- A loaded carriage slides along an anodised aluminium barrel, and two of these parts carry it, one each side of the centre.
- Carriage: 90 mm long and 20 mm wide, its underside 0.8 mm above the barrel. A dovetail groove runs its full length, centred 7.5 mm off the middle: 1.8 mm wide at the mouth, 3 mm at the root, 1 mm deep. Covers screwed to the carriage's ends close the groove.
- Barrel: the flat running face lies from 4.7 to 11.6 mm off the middle.
- 300 N downward on the pair at rest; up to 1.5 m/s with lighter loads.
- Dust and chips lie on the barrel and mustn't get under the carriage from the sides.
- 3,000 a year; worn ones are changed on the machine.

The pair carries 300 N on plain sliding faces, so pressure decides the width. At 4.4 mm wide and 89.4 mm long, each strip bears on 393 mm²: 150 / 393 = 0.38 MPa, which is light for acetal. This width runs from 5.3 to 9.7 mm off the middle, inside both the barrel's flat and the carriage's edge.

The section is the same all along, so it is a profile, sawn to length.

The foot is 0.8 mm thick and fills the gap under the carriage. Being continuous, it also keeps dirt out from the side. The dovetail above it is 1.4 mm wide at the neck and 2.4 mm at the top. It slides in freely from the end but can't drop through the 1.8 mm mouth.

The strip is 0.6 mm shorter than the carriage, so the end covers hold it without squeezing it. It needs no screw or glue, and a worn one is drawn out lengthwise.

The model, in CadQuery:

```python
"""Bearing strip; y runs from its own middle, 7.5 off the carriage's, and z up from the barrel's running face."""

import cadquery as cq

SIDE = 43
CARRIAGE_L = 90
UNDER_Z = 43.8
SHOE_W = 4.4
DOVETAIL = (1.8, 3, 1)
SHOE_PLAY = 0.2
SHOE_L = CARRIAGE_L - 0.6  # the strips are greased, and picked from three thicknesses so that the carriage lifts 0.1


def both(half):
    """An outline from its right half."""
    return [*half, *[(-y, z) for y, z in reversed(half)]]


def shoe_outline():
    mouth, root, deep = DOVETAIL
    foot = UNDER_Z - SIDE
    return both([(SHOE_W / 2, 0), (SHOE_W / 2, foot), (mouth / 2 - SHOE_PLAY, foot), (root / 2 - 1.5 * SHOE_PLAY, foot + deep - SHOE_PLAY)])


result = cq.Workplane("YZ").polyline(shoe_outline()).close().extrude(SHOE_L / 2, both=True)
```
